A depth camera has to look down at the sand beside a rover's front right wheel and turn with its steering. Take the point where the steering axis meets the ground as datum. The wheel's inner leg is 8 mm thick, from 59 to 67 inboard. It has a 50 mm wide shoulder 214 up, with M3 threads 63 inboard and 20 ahead and behind, and a 30 mm neck that rises between them to 236, with 3.5 mm radii at its foot. The camera, 68 x 17 x 7.4 mm and 8 g, lies flat and lengthways, centred 150 inboard and 164 up. Its socket faces rearward; lens and lamp lie between 17 ahead and 5 behind the axis. The rover's body swings over it, so beyond 137 inboard stay below 174. The motor's tail reaches 110 inboard at axle height. A snagged cable may pull 10 N. It works outdoors in sun and sand; one a year.

A single light part with a long crooked reach suits printing, and ASA stands sunlight. A saddle straddles the leg's neck with 0.3 mm of air, which keeps it from turning on its two M3 screws. Their heads are sunk 14 mm, so 16 mm screws are long enough.

From the saddle an 8 × 8 mm bar steps inboard, drops to camera height and runs on to a sleeve. This keeps it above the motor's tail, with the sleeve's top at 170 mm. The camera sits 72 mm inboard of the bar's root and 66 mm below it, a lever of 98 mm. A 10 N pull square to that lever, in the plane of the bars, bends the bar by 0.98 N m, or 11 MPa, even without help from the brace and the slanting stay. A slanting pull, which bends it sideways too, makes that 15 MPa at most; printed ASA bears about 30 MPa along its layers.

The camera slides into the sleeve from behind, up to two 1 mm lips. Two inserts take set screws that press it against the far wall. A window below frees lens and lamp, and a vent above lets heat out. Saddle, bars and sleeve share one flat rear face, on which it is printed with the sleeve upright. The stay, which spans 80 mm at 65 mm above the bed, and the saddle's front cheek need support.

The model, in CadQuery:

```python
"""Mirrored sensor arm."""

import cadquery as cq

PZ = (0, 0, 1)
BOTH = (-1, 1)
CLEARANCE = {2: 2.4, 2.5: 2.9, 3: 3.4, 4: 4.5, 5: 5.5}  # ISO 273 medium
COUNTERBORE = {3: 6, 4: 7.5}
INSERT_D, INSERT_L = 4, 4  # M3 heat-set insert
GAP = 0.3  # between cut, bent or printed pieces
BEAM_X = (-59, 123)
BEAM_W = 30
INNER_T = 8
SHOULDER_Z = 214
SHOULDER_SCREW = 20
INNER_X = BEAM_X[0] - INNER_T
CAP_X, CAP_Y, CAP_TOP = (-78, -57), (-42, 46), 238
HEAD_W, HEAD_Y, HEAD_H, HEAD_SCREWS, HEAD_LIP = 26, -33, 12, (-14, 18), 1
FRONT_HEAD_X, HEAD_Z = -150, 164
HANGER_X, HANGER, BRACE, STAY_Y = -88, 8, 30, -24
TOF = (17, 68, 7.4)


def block(xs, ys, zs):
    """A box between two values on each axis."""
    size = [b - a for a, b in (xs, ys, zs)]
    return cq.Workplane("XY", origin=(xs[0], ys[0], zs[0])).box(*size, centered=False)


def strut(start, end, width, height):
    """A bar between two points, its width level."""
    way = cq.Vector(*end) - cq.Vector(*start)
    plane = cq.Plane(origin=start, xDir=way.cross(cq.Vector(*PZ)), normal=way)
    return cq.Workplane(plane).rect(width, height).extrude(way.Length)


def mirrored(points):
    """The points and their mirror images in u, once round."""
    return [*points, *[(-u, v) for u, v in points[::-1]]]


def camera_arm(head_x):
    back = (CAP_Y[1] - HANGER, CAP_Y[1])
    low, high = HEAD_Z - HEAD_H / 2, HEAD_Z + HEAD_H / 2
    neck = BEAM_W / 2 + GAP
    slot_z = (HEAD_Z - TOF[2] / 2 - GAP, HEAD_Z + TOF[2] / 2 + GAP)

    saddle = block(CAP_X, CAP_Y, (SHOULDER_Z, CAP_TOP)).edges("|Y").fillet(1.5)  # saddle on the inner leg
    sleeve = (
        block((head_x - HEAD_W / 2, head_x + HEAD_W / 2), (HEAD_Y, CAP_Y[1]), (low, high))  # camera sleeve
        .edges("|Y")
        .fillet(1.5)
    )
    arm = (
        saddle
        .union(block((HANGER_X, CAP_X[0]), back, (CAP_TOP - 4 - HANGER, CAP_TOP - 4)))
        .union(block((HANGER_X - HANGER / 2, HANGER_X + HANGER / 2), back, (HEAD_Z - HANGER / 2, CAP_TOP - 4)))
        .union(block((head_x, HANGER_X), back, (HEAD_Z - HANGER / 2, HEAD_Z + HANGER / 2)))
        .union(sleeve)
        .union(strut((HANGER_X, sum(back) / 2, HEAD_Z + BRACE), (HANGER_X - BRACE, sum(back) / 2, HEAD_Z), HANGER, 4))
        .union(strut((CAP_X[0] + 3, STAY_Y, SHOULDER_Z + 8), (head_x + HEAD_W / 2 - 2, STAY_Y, HEAD_Z - 1), 10, 5))
    )

    notch = (
        cq.Workplane("YZ", origin=(INNER_X - GAP, 0, 0))
        .polyline(mirrored([(neck + 3, SHOULDER_Z), (neck, SHOULDER_Z + 3), (neck, CAP_TOP)]))
        .close()
        .extrude(2 * INNER_T)
    )
    room = (head_x - HEAD_W / 2 + INSERT_L, head_x + TOF[0] / 2)  # two set screws press the camera against the outboard wall
    lips = [head_x + s * (TOF[0] / 2 - HEAD_LIP) for s in BOTH]
    arm = (
        arm.cut(notch)
        .cut(block(room, (HEAD_Y + HEAD_LIP, CAP_Y[1]), slot_z))
        .cut(block(lips, (HEAD_Y, 0), slot_z))  # two lips stop the camera
        .cut(block((head_x - 6, head_x + 6), (HEAD_Y + 10, HEAD_Y + 44), (low, HEAD_Z)))  # lens window
        .cut(block((head_x - 4, head_x + 4), (HEAD_Y + 14, HEAD_Y + 40), (HEAD_Z, high)))  # vent
    )

    return (
        arm.copyWorkplane(cq.Workplane("XY", origin=(INNER_X + INNER_T / 2, 0, CAP_TOP)))
        .pushPoints([(0, s * SHOULDER_SCREW) for s in BOTH])
        .cboreHole(CLEARANCE[3], COUNTERBORE[3], 14, depth=CAP_TOP - SHOULDER_Z)
        .copyWorkplane(cq.Workplane("YZ", origin=(head_x - HEAD_W / 2, 0, HEAD_Z)))
        .pushPoints([(y, 0) for y in HEAD_SCREWS])
        .circle(INSERT_D / 2)
        .cutBlind(INSERT_L)
    )


result = camera_arm(FRONT_HEAD_X).mirror("XZ")
```
